Chassis hidden in the foam body of a 78 g toy quadcopter; it joins rotor arms, electronics and skins. Datum: midway between the wing rotors, 7.5 above the ground; y aft, z up, mm.

- Foam cavity for the deck: x ±18, y −36 to 29.3, roof z 34; channels lead outward to arms, belly screws and lamps, and round holes in the roof, 5.2 wide, let the cover's posts through.
- Arm tongues, 8.4 wide, 5 high, 14 long, bored from below 3 from their outer ends. Outer ends: y −40.7 and 33.2, underside z 21.5; x ±36.2, underside z 20.2. Each rotor lifts 0.36 N, up to 30.3 further out.
- Spine cover lands at z 35.2: (±14,−30), (±14,25).
- Circuit board, underside z 26: (±12.7,−11), (±12.7,9).
- Belly pan, z 17: (±23.5,−25), (±23.5,31.3).
- 3 mm lamps facing down, flange seat z 21.5: (±32,−48.5).
- Battery, 25 wide: y −27.9 to 14.1, top z 18.7.
- Battery door, inner face z 11.7: the frame keeps it from being pushed inward.
- Switch, 8.5 × 3.7: (0,−33), z 13.6 to 17.1.
- Battery lead, passed down through the deck with its 7.2 × 4.2 socket: (10.5,17.2).
- 200,000 a year.

Arms, board and battery lie close above and below one level, so the frame is a flat deck, 0.85 mm thick with its top at z 21.5. Windows lighten it and 3 mm ribs stiffen it. Injection moulded PP gives the springy hooks and thin walls in one piece.

Each arm slides into a channel between two ribs and takes one 1.4 mm screw from below. With the tongue's inner end as pivot, lift pulls on that screw with 0.36 × 44.3 / 11 = 1.45 N. Two lips over the tongue hold its inner end when a rotor is pressed down. Windows under the lips let the mould form their undersides without side cores. The wing channels hang 1.3 mm lower to suit their arms.

Posts rise to the cover and the board. Ears reach out to the pan screws, and troughed outriggers carry the lamps and their leads. Below the deck, ramped guides leave the battery 0.5 mm of play on each side, and two hooks with 0.6 mm barbs snap round the switch.

The part in build123d (millimetres):

```python
"""Frame."""

import math
from build123d import *

DRAFT = 0.7
SHUT_OFF = 3.5  # lean of the windows in which one half of the mould shuts on the other
PAN_WALL = 0.7
FRAME_WALL = 0.85
NOSE_Y, TAIL_Y, WING_X = -69, 61.5, 66.5
KEEL_DUCT, WING_DUCT = 56, 60
KEEL_POD, WING_POD = 30.9, 25.4
KEEL_SEAT, WING_SEAT = 21.5, 20.2  # height of the arms' seats in the frame
KEEL_ARM, WING_ARM = (KEEL_DUCT, KEEL_POD, KEEL_SEAT), (WING_DUCT, WING_POD, WING_SEAT)
ROTORS = {  # x, y, heading of the arm from the pod, duct bore, top of the pod, seat of the arm
    "nose": (0, NOSE_Y, 90, *KEEL_ARM), "tail": (0, TAIL_Y, -90, *KEEL_ARM), "left": (WING_X, 0, 180, *WING_ARM), "right": (-WING_X, 0, 0, *WING_ARM)}
BELLY_Z = 17
NOTCH_ROOF = 31
LAMP = (32, -48.5)
LAMP_RING = 5.2
LAMP_WAY = (11.5, -33.3)
LAMP_WAY_W = 3.2
SMALL = 1.4
BIG_PILOT = 1.35
SMALL_PILOT = 1.1
COVER_SCREWS = [(14, -30), (14, 25)]
POST_TOP = 35.2
DECK, DECK_Z, RIB_H, ROOT_R = (16.8, -34, 27.5), KEEL_SEAT, 3, 0.4
LIP_AT, LIP_L, LIP_OUT = 10.5, 2.5, 1.3  # two lips hold each arm's tenon down
BOARD_Z = 26
BOARD_SCREWS = [(12.7, -11), (12.7, 9)]
POWER = (10.5, 17.2)
ARM_W = 8.4
ARM_H = 5
ARM_TENON = 14
ARM_SCREW = 3
PAN_Z = 11
PAN_SCREWS = [(23.5, -25), (23.5, 31.3)]
SWITCH_Y = -33
SWITCH_Z = 13.6
SWITCH_L = 8.5
SWITCH_W = 3.7
SWITCH_H = 3.5
CLIP_W, CLIP_BARB = 3, 0.6  # two hooks of the frame hold the switch
CELL_W = 25
CELL_L = 42
CELL_Y = -27.9
CELL_PLAY, GUIDE_T, GUIDE_RAMP = 0.5, 1.6, (1, 1.7)
FLOOR_Z = PAN_Z + PAN_WALL
DECK_UNDER = DECK_Z - FRAME_WALL
SEAT_RIBS = ARM_W / 2 + 0.1, ARM_W / 2 + 0.2 + FRAME_WALL  # inner and outer face of the ribs beside an arm
SIDE, FRONT = Plane.YZ, Plane.XZ  # sketches in (y, z), stacked along +x; in (x, z), stacked along -y
CUT, KEEP = Mode.SUBTRACT, Mode.INTERSECT
WINGS = ("left", "right")
SIDES = (1, -1)


def slope(degrees):
    return math.tan(math.radians(degrees))


def both(half):
    """The whole of an outline that is symmetric about x = 0. A corner on the middle line stays only if it is rounded."""
    return [p for p in half if p[0] or len(p) > 2] + [(-p[0], *p[1:]) for p in reversed(half) if p[0]]


def rect(u0, u1, v0, v1, r=0.0):
    return [(u0, v0, r), (u1, v0, r), (u1, v1, r), (u0, v1, r)]


def centred(size, r=0.0):
    return rect(-size[0], size[0], size[1], size[2], r)


def strip(line, width):
    """The outline of a band of that width along a line."""
    spots = [Vector(*p) for p in line]
    across = [Vector(a.Y - b.Y, b.X - a.X).normalized() for a, b in zip(spots, spots[1:])]
    out = [(m + n) * (width / 2 / (1 + m.dot(n))) for m, n in zip([across[0], *across], [*across, across[-1]])]
    return [(p.X, p.Y) for p in [s + o for s, o in zip(spots, out)] + [s - o for s, o in zip(spots, out)][::-1]]


def sketch(corners, level=0.0, inset=0.0, plane=Plane.XY):
    """A face of lines and corner arcs, level along the plane's normal, drawn in all round by inset."""
    spots = [Vector(p[0], p[1], level) for p in corners]
    hand = math.copysign(1, sum(a.cross(b).Z for a, b in zip(spots, spots[1:] + spots[:1])))
    bends = []
    for corner, before, spot, after in zip(corners, spots[-1:] + spots[:-1], spots, spots[1:] + spots[:1]):
        a, b = (spot - before).normalized(), (after - spot).normalized()
        spot += Vector(-a.Y - b.Y, a.X + b.X) * (hand * inset / (1 + a.dot(b)))
        if len(corner) > 2 and corner[2]:
            turn = math.atan2(a.cross(b).Z, a.dot(b))
            r = max(corner[2] - inset * math.copysign(1, turn * hand), 0.1)
            leg = r * math.tan(abs(turn) / 2)
            bends.append([spot - a * leg, spot + (b - a).normalized() * (math.hypot(leg, r) - r), spot + b * leg])
        else:
            bends.append([spot])
    edges = []
    for bend, following in zip(bends, bends[1:] + bends[:1]):
        edges += [Edge.make_three_point_arc(*bend)] if len(bend) > 1 else []
        edges.append(Edge.make_line(bend[-1], following[0]))
    return plane * Face(Wire(edges))


def drafted(corners, *levels, draft=DRAFT, inset=0.0, plane=Plane.XY):
    """Sketches for a ruled loft: full size at the first level, and leaning in by draft toward each of the others."""
    return [sketch(corners, z, inset + abs(z - levels[0]) * slope(draft), plane) for z in sorted(levels)]


def tapered(corners, *levels, **how):
    """The solid through those sketches."""
    return Solid.make_loft([face.outer_wire() for face in drafted(corners, *levels, **how)], True)


def slab(corners, start, end, inset=0.0, plane=Plane.XY):
    return Solid.extrude(sketch(corners, start, inset, plane), plane.z_dir * (end - start))


def pin(d, start, end, draft=DRAFT):
    """A round post or core pin on the z axis: d across at start, leaning in by draft toward end."""
    base = Plane((0, 0, start), x_dir=(1, 0, 0), z_dir=(0, 0, math.copysign(1, end - start)))
    high = abs(end - start)
    return Solid.make_cone(d / 2, d / 2 - high * slope(draft), high, base) if draft else Solid.make_cylinder(d / 2, high, base)


def ear_line(x, y, beyond=0.0):
    """Middle of the frame's ear that reaches out to a screw of the belly pan."""
    return [(12, min(y, COVER_SCREWS[1][1])), (x - 4, y - 0.8), (x + beyond, y)]


def lamp_line(side=1):
    """Middle of the frame's outrigger from a lamp to the deck."""
    return [(side * x, y) for x, y in (LAMP, LAMP_WAY)]


def rotor_place(name, z=0.0):
    """On a rotor's axis, with x along its arm toward the fuselage."""
    x, y, heading, *_ = ROTORS[name]
    return Location((x, y, z), (0, 0, heading))


def arm_root(bore):
    """From the rotor's axis to the outer end of the arm's tongue."""
    return bore / 2 + 0.3


def lip_windows(name):
    """Holes under the two lips of an arm's seat, through which the mould forms their undersides."""
    bore, _, seat = ROTORS[name][3:]
    start, inner, high = arm_root(bore) + LIP_AT, SEAT_RIBS[0], ARM_H + 2

    def plan(side, drop):
        free = 0.05 + drop * slope(SHUT_OFF)
        return sketch(rect(start - free, start + LIP_L + free, side * (inner - LIP_OUT - free), side * (inner + (ARM_H + drop) * slope(DRAFT))), seat + ARM_H + 0.05 - drop).outer_wire()

    return [Solid.make_loft([plan(side, 0), plan(side, high)], True).moved(rotor_place(name)) for side in SIDES]


def clip_window():
    """A hole over the barbs of the switch's two hooks."""
    high = DECK_Z + 1 - SWITCH_Z

    def plan(rise):
        x, y = CLIP_W / 2 + 0.05 + rise * slope(SHUT_OFF), SWITCH_W / 2 + 0.05 + rise * slope(DRAFT)
        return sketch(rect(-x, x, SWITCH_Y - y, SWITCH_Y + y), SWITCH_Z + rise).outer_wire()

    return Solid.make_loft([plan(0), plan(high)], True)


def rib_section(u0, u1):
    """A rib on the deck between u0 and u1, rounded at its root."""
    lean, toe, under = RIB_H * slope(DRAFT), ROOT_R + 0.05, DECK_Z - FRAME_WALL / 2
    return [(u0 - toe, under), (u0 - toe, DECK_Z), (u0, DECK_Z, ROOT_R), (u0 + lean, DECK_Z + RIB_H), (u1 - lean, DECK_Z + RIB_H), (u1, DECK_Z, ROOT_R), (u1 + toe, DECK_Z), (u1 + toe, under)]


def seat_end(name):
    """From the rotor's axis to the inner end of its arm's seat."""
    return WING_X - DECK[0] + FRAME_WALL if name in WINGS else arm_root(ROTORS[name][3]) + ARM_TENON + 1


def seat_body(name):
    """A channel with round corners, a flared mouth and two lips. The wing seats hang lower than the deck, and a wall closes their inner end."""
    bore, _, seat = ROTORS[name][3:]
    root, end, (inner, outer), top, floor = arm_root(bore), seat_end(name), SEAT_RIBS, DECK_Z + RIB_H, seat - FRAME_WALL
    wing, lean, toe = name in WINGS, RIB_H * slope(DRAFT), inner - ROOT_R - 0.1
    with BuildPart() as channel:
        add(slab(both([(outer, floor, ROOT_R + FRAME_WALL if wing else 0), (outer, DECK_Z), (outer - lean, top)]), root + 0.1, end, plane=SIDE))
        with BuildPart(mode=CUT):
            add(slab(both([(inner, seat, ROOT_R), (inner + ARM_H * slope(DRAFT), seat + ARM_H)]), root, end + 1, plane=SIDE))
            if wing:
                wall = [(root, seat), (end - FRAME_WALL, seat, ROOT_R), (end - FRAME_WALL, DECK_Z), (end + 1, DECK_Z), (end + 1, NOTCH_ROOF), (root, NOTCH_ROOF)]
                add(slab(wall, -outer, outer, plane=FRONT), mode=KEEP)
        mouth = [(root, outer + 1), (root + 1.3, outer + 1), (root + 1.3, inner + 0.3), (root + 3.5, toe)]
        add(tapered(mouth + [(x, -y) for x, y in mouth[::-1]], seat, top + 1, draft=-DRAFT), mode=CUT)
        for side in SIDES:
            add(tapered(rect(root + LIP_AT, root + LIP_AT + LIP_L, side * (inner - LIP_OUT), side * outer), DECK_Z, seat + ARM_H + 1.1))
    return channel.part


def cell_guide(width):
    """A rib under the deck whose face, at x = 0, looks toward -x; a ramp leads the cell in."""
    (out, high), foot = GUIDE_RAMP, FLOOR_Z + 0.3
    with BuildPart() as guide:
        loft(drafted(rect(0, GUIDE_T, -width / 2, width / 2), DECK_UNDER, foot), ruled=True)
        add(slab([(0, foot), (out, foot), (0, foot + high)], -width, width, plane=FRONT), mode=CUT)
    return guide.part


inner, outer = SEAT_RIBS
with BuildPart() as frame:
    # deck, with windows, ribs and ears for the pan's screws
    extrude(sketch(centred(DECK, 2.5), DECK_UNDER), FRAME_WALL, (0, 0, 1))
    for window in (centred((3.5, -25, -6.2), 2), centred((3.5, 6.2, 13.2), 2), centred((14, -3.4, 3.4), 2), rect(6, 10.8, -28, -6.2, 1.5), rect(6, 10.8, 6.2, 25, 1.5),
                   rect(15, 20, -22, -6.2, 1.5), rect(15, 20, 6.2, 22, 1.5)):
        add(slab(window, DECK_UNDER, DECK_Z), mode=CUT)
    for x, y in COVER_SCREWS:
        add(slab(rib_section(x - FRAME_WALL / 2 - 0.05, x + FRAME_WALL / 2 + 0.05), -y, math.copysign(inner + 0.4, -y), plane=FRONT))
    for x, y in PAN_SCREWS:
        add(slab(strip(ear_line(x, y), 3.5), DECK_UNDER, DECK_Z))
    with Locations(*PAN_SCREWS):
        add(pin(3.6, DECK_Z, BELLY_Z))
        add(pin(SMALL_PILOT, BELLY_Z, DECK_Z, 0), mode=CUT)

    # outrigger with a trough for the lamp's leads, and the ring that takes the lamp
    add(slab(strip(lamp_line(), LAMP_WAY_W), DECK_UNDER, DECK_Z + 1.1))
    add(slab(strip(lamp_line(), LAMP_WAY_W - 2 * FRAME_WALL), DECK_Z, DECK_Z + 2), mode=CUT)
    with Locations(LAMP):
        add(pin(LAMP_RING + 0.6, DECK_Z, DECK_Z + 2, 0), mode=CUT)
        add(pin(LAMP_RING, DECK_Z, BELLY_Z))
        add([pin(2.96, DECK_Z, DECK_Z - 2.5, 0), pin(3.1, DECK_Z - 2.5, BELLY_Z, -1), pin(3.5, DECK_Z, DECK_Z - 0.3, 45)], mode=CUT)

    # a seat for each arm, which slides in between two ribs and under two lips, and is screwed from below
    for name in ("nose", "tail", "left"):
        bore, _, seat = ROTORS[name][3:]
        root, end = arm_root(bore), seat_end(name)
        with Locations(rotor_place(name)):
            add(seat_body(name))
            reach = WING_X + 1 if name in WINGS else abs(ROTORS[name][1]) - inner - FRAME_WALL / 2  # the ribs run on over the deck, and meet in a cross
            add([slab(rib_section(*faces), end, reach, plane=SIDE) for faces in ((inner, outer), (-outer, -inner))])
            if name in WINGS:  # a window in the long floor, behind the tenon
                add(slab(rect(root + ARM_TENON + 1, end - 2, -2.9, 2.9, 1), seat - FRAME_WALL, seat), mode=CUT)
            add(pin(SMALL + 0.2, seat - 2, seat + 1, 0).moved(Pos(root + ARM_SCREW, 0, 0)), mode=CUT)
        add(lip_windows(name), mode=CUT)

    # posts for the cover and the board
    with Locations(*COVER_SCREWS):
        add(pin(4, DECK_Z, POST_TOP))
        add([pin(BIG_PILOT + 0.05, POST_TOP, POST_TOP - 5.2), pin(2.4, DECK_UNDER, POST_TOP - 6.2)], mode=CUT)
    with Locations(*BOARD_SCREWS):
        add(pin(3.3, DECK_Z, BOARD_Z))
        add(pin(SMALL_PILOT + 0.04, BOARD_Z, DECK_Z + 0.2), mode=CUT)

    # under the deck: guides round the cell, which also stop the door
    side, front, rear = CELL_W / 2 + CELL_PLAY, CELL_Y - CELL_PLAY, CELL_Y + CELL_L + CELL_PLAY
    for x, y, heading in ((side, -17, 0), (side, 5.5, 0), (10, front, -90), (4, rear, 90)):
        add(cell_guide(1.6).moved(Location((x, y, 0), (0, 0, heading))))

    # the switch snaps between two hooks, against four stepped ribs
    end, back, face = SWITCH_L / 2 + 0.05, SWITCH_Z + SWITCH_H, SWITCH_W / 2 + 0.05
    for side in SIDES:
        y0, y1 = SWITCH_Y + side * 0.95, SWITCH_Y + side * 2.05
        loft(drafted(rect(end - 1.3, end + 0.2, y0, y1), DECK_UNDER, back), ruled=True)
        loft(drafted(rect(end - 0.05, outer, y0, y1), DECK_UNDER, SWITCH_Z + 1.2), ruled=True)
        hook = [(face - 0.1, DECK_UNDER), (face + 1.1, DECK_UNDER), (face + 0.95, SWITCH_Z - 1.1), (face, SWITCH_Z - 1.1), (face - CLIP_BARB, SWITCH_Z - 0.2), (face - CLIP_BARB, SWITCH_Z),
                (face - 0.1, SWITCH_Z)]
        with BuildPart():
            add(slab([(SWITCH_Y + side * y, z) for y, z in hook], -CLIP_W, CLIP_W, plane=SIDE))
            loft(drafted(rect(-CLIP_W / 2, CLIP_W / 2, SWITCH_Y - 4, SWITCH_Y + 4), DECK_UNDER, SWITCH_Z - 2), ruled=True, mode=KEEP)
    add(clip_window(), mode=CUT)

    split(bisect_by=Plane.YZ, keep=Keep.TOP)
    mirror(about=Plane.YZ)
    add(slab(rect(POWER[0] - 4.8, POWER[0] + 2.8, POWER[1] - 2, POWER[1] + 4.5, 0.8), DECK_UNDER, DECK_Z), mode=CUT)  # passes the battery lead with its socket
    add(slab(rect(outer + 0.3, 8.2, DECK[1] - 2, SWITCH_Y + 1.5, 0.8), DECK_UNDER, DECK_Z), mode=CUT)  # for the switch's leads

result = frame.part
```
